- Half of the surround of a sweeping robot's electrical cabinet, IP54, under the hood.
- Datum: the cabinet's middle plane, its underside, and the face of its back panel.
- The inside must clear units that reach 198 to the side and 98 forward.
- A frame rail passes 210 to the side, from 264 to 304 up.
- Top of the cabinet at 476. The other half meets this one at the middle plane, above and below.
- The lid's 6 mm foam gasket has its face at 110 forward, and should be pressed in by a third.
- Three cable entry frames on the side (middle forward / up; opening; M5 screws):
  - 51 / 40 and 51 / 162; 58 deep × 38 high; ±40 forward and back.
  - 71 / 388; 38 deep × 118 high; ±70 up and down.
- The panel is steel; the walls help to shed heat.
- 150 a year.

A surround folded in one piece would close round the press brake's punch. Split at the middle, each half is a plain U with two bends. Its seams lie above and below, away from the cable entries.

I use 2 mm S235. It welds to the steel back panel, conducts heat, and is stiff enough for the gasket. The side's outer face stands at 201 from the middle: its inner face clears the widest unit by 1 mm, and 9 remain outside it to the frame rail.

The wall is 112 mm deep. Its plain front edge therefore sinks 2 mm into the 6 mm gasket, a third of it, and no sealing flange is needed.

The three openings are cut in the flat, with 2 mm corner radii. Beside each are two 6.4 mm holes for M5 clinch nuts, since a thread in 2 mm sheet would strip. The cable frames can then be screwed on from outside, after the cabinet is in place.

The part in FreeCAD (millimetres):

```python
"""Right cabinet wall.

x = 0 is the cabinet's middle plane, and this half lies at -x. y is the height: the cabinet's underside is at y = 576.
z is the distance forward from the face of the back panel.
"""

import FreeCAD as App
import Part
from FreeCAD import Vector

LEFT, RIGHT = SIDES = (1, -1)
CLINCH = {4: (5.4, 7.9, 2), 5: (6.4, 8.7, 2), 6: (8.7, 11, 4)}  # clinch nuts by thread: hole, outside, height

CABINET_HALF = 201
CABINET_LOW = 576
CABINET_HIGH = 1052
CABINET_DEPTH = 112
CABINET_T = 2
LOWER_DUCT = 738
UPPER_DUCT = 893
BACK = 0
WAY = 20
DRIVE_WAYS = ("encoder", "servo", "brush")
ENTRIES = {
    "Left low entry": (LEFT, (51, 616), [("", "bay edge", "rear edge"), ("plus", "minus", "edge")]),
    "Right low entry": (RIGHT, (51, 616), [("", "", ""), ("bay edge", "edge", "front edge")]),
    "Left drive entry": (LEFT, (51, LOWER_DUCT), [("", "", "battery bus"), DRIVE_WAYS]),
    "Right drive entry": (RIGHT, (51, LOWER_DUCT), [("", "", ""), DRIVE_WAYS]),
    "Left top entry": (LEFT, (71, 964), [("", "rings"), ("swing", "front sonars"), ("tip", "button"), ("rear sonars", "frame sensors"), ("strip", ""), ("hopper switch", "brush lift")]),
    "Right top entry": (RIGHT, (71, 964), [("", "tip"), ("", "swing"), ("", "strip"), ("", "brush lift"), ("speaker", "roller lift"), ("finders", "camera")]),
    "Roof entry": (BACK, (-65, UPPER_DUCT), [("stop", "release", "lidar", "right antenna", "left antenna")]),
    "Filter entry": (BACK, (80, UPPER_DUCT), [("", "shaker", "fan", "fill", "lamp")]),
}


def entry_sizes(name):
    """A frame's cut-out, its outline, and its two screws at the ends of its longer side."""
    rows = ENTRIES[name][2]
    w, h = WAY * len(rows[0]), WAY * len(rows)
    return (w - 2, h - 2), (w + 36, h + 16) if w > h else (w + 16, h + 36), [(k * (w + WAY) / 2, 0) if w > h else (0, k * (h + WAY) / 2) for k in SIDES]


def entries(wall):
    """The frames in one wall: name, middle, cut-out and screws."""
    return [(name, (u, z), entry_sizes(name)[0], [(u + du, z + dz) for du, dz in entry_sizes(name)[2]]) for name, (own, (u, z), rows) in ENTRIES.items() if own == wall]


def bend_block(x, low, high, r):
    """Block from the middle plane out to x, with its two outer edges along z rounded."""
    block = Part.makeBox(x, high - low, CABINET_DEPTH, Vector(0, low, 0))
    edges = [e for e in block.Edges
             if abs(e.CenterOfMass.x - x) < 1e-6 and abs(e.CenterOfMass.z - CABINET_DEPTH / 2) < 1e-6]
    return block.makeFillet(r, edges)


def window(x, middle, cut_out, r):
    """Cutter through the side wall, with its four edges along x rounded."""
    (u, v), (w, h) = middle, cut_out
    block = Part.makeBox(CABINET_T, h, w, Vector(x - CABINET_T, v - h / 2, u - w / 2))
    edges = [e for e in block.Edges if abs(e.CenterOfMass.x - (x - CABINET_T / 2)) < 1e-6]
    return block.makeFillet(r, edges)


s = RIGHT

x = CABINET_HALF
outside = bend_block(x, CABINET_LOW, CABINET_HIGH, 2 * CABINET_T)
inside = bend_block(x - CABINET_T, CABINET_LOW + CABINET_T, CABINET_HIGH - CABINET_T, CABINET_T)
part = outside.cut(inside)

for _, middle, cut_out, screw_places in entries(s):
    part = part.cut(window(x, middle, cut_out, 2))
    for u, v in screw_places:
        part = part.cut(Part.makeCylinder(CLINCH[5][0] / 2, CABINET_T, Vector(x - CABINET_T, v, u), Vector(1, 0, 0)))

if s == RIGHT:
    part = part.mirror(Vector(0, 0, 0), Vector(1, 0, 0))

result = part
Part.show(result)
```
